This plate is the foot of a small desktop robot arm that also carries its own controls. Datum: the arm's turning axis, x to the rear.

- Four M3 posts for the arm at x ±22, y ±22 mm; four for the controls at x 62.5 and 110.5, y ±37. All stand on the top face and are screwed from below, with heads 1 mm high.
- Six stick-on pads, 8 mm across and 1.5 high, go underneath.
- The loaded arm weighs 415 g. Turned sideways within its working limit, it puts the centre of mass 39 mm off the axis, and it must not tip.
- Four AA cells lie side by side at 15.6 mm pitch in a holder above, centred on x 85.5. A finger must press them up from below.
- Room: 180 × 95 mm.
- Indoor use. 2,000 a year, with no money for tooling.

The job is a flat outline with holes, so I laser-cut it from 3 mm acrylic sheet, which needs no tool.

Width decides whether the arm stands. At 84 mm, pads set flush with the long edges bear out to y = 42, which is 3 mm beyond the centre of mass. The plate runs from x −40.5 to 119.5, so the rear posts stand 9 mm inside the edge.

The front corners have a 27 mm radius. The straight sides therefore begin at x −13.5, and a pad there still bears at the full width. Another pair fits inside the curve, further forward. The rear corners have a 9 mm radius.

A 56 × 57 mm window centred on x 85.5 opens all four cells to a finger and leaves 13.5 mm of plate on each side. A diamond window with round eyes lies under the arm. The post holes are 3.2 mm, and the 1 mm screw heads stay 0.5 mm off the table behind the pads.

The part in OpenSCAD (millimetres):

```openscad
// Base plate.

$fn = 96;

SHEET = 3;
M3_HOLE = 3.2;
BASE_FRONT = -40.5;
BASE_L = 160;
BASE_W = 84;
BASE_R_FRONT = 27;
BASE_R_REAR = 9;
DIAMOND = 46;
DIAMOND_EYE = 30;
DIAMOND_EYE_D = 11;
CELL_WINDOW = [56, 57];
DECK_PITCH = 44;
DECK_POSTS = [for (sx = [-1, 1], sy = [-1, 1]) [sx * DECK_PITCH / 2, sy * DECK_PITCH / 2]];
PAD_X = 86.5;
PAD_PITCH = [48, 74];
PAD_POSTS = [for (sx = [-1, 1], sy = [-1, 1]) [sx * PAD_PITCH[0] / 2, sy * PAD_PITCH[1] / 2]];
HOLDER_X = -1;

rear = BASE_FRONT + BASE_L;
half = BASE_W / 2;

module outline() {
    hull()
        for (sy = [-1, 1]) {
            translate([BASE_FRONT + BASE_R_FRONT, sy * (half - BASE_R_FRONT)])
                circle(r = BASE_R_FRONT);
            translate([rear - BASE_R_REAR, sy * (half - BASE_R_REAR)])
                circle(r = BASE_R_REAR);
        }
}

module rectangle_rounded(size, radius) {
    offset(r = radius)
        square([size[0] - 2 * radius, size[1] - 2 * radius], center = true);
}

linear_extrude(height = SHEET)
    difference() {
        outline();
        rotate(45)
            square(DIAMOND, center = true);
        for (angle = [0, 90, 180, 270])
            rotate(angle)
                translate([DIAMOND_EYE, 0])
                    circle(d = DIAMOND_EYE_D);
        translate([PAD_X + HOLDER_X, 0])
            rectangle_rounded(CELL_WINDOW, 2);
        for (p = DECK_POSTS)
            translate(p)
                circle(d = M3_HOLE);
        for (p = PAD_POSTS)
            translate([PAD_X + p[0], p[1]])
                circle(d = M3_HOLE);
    }
```
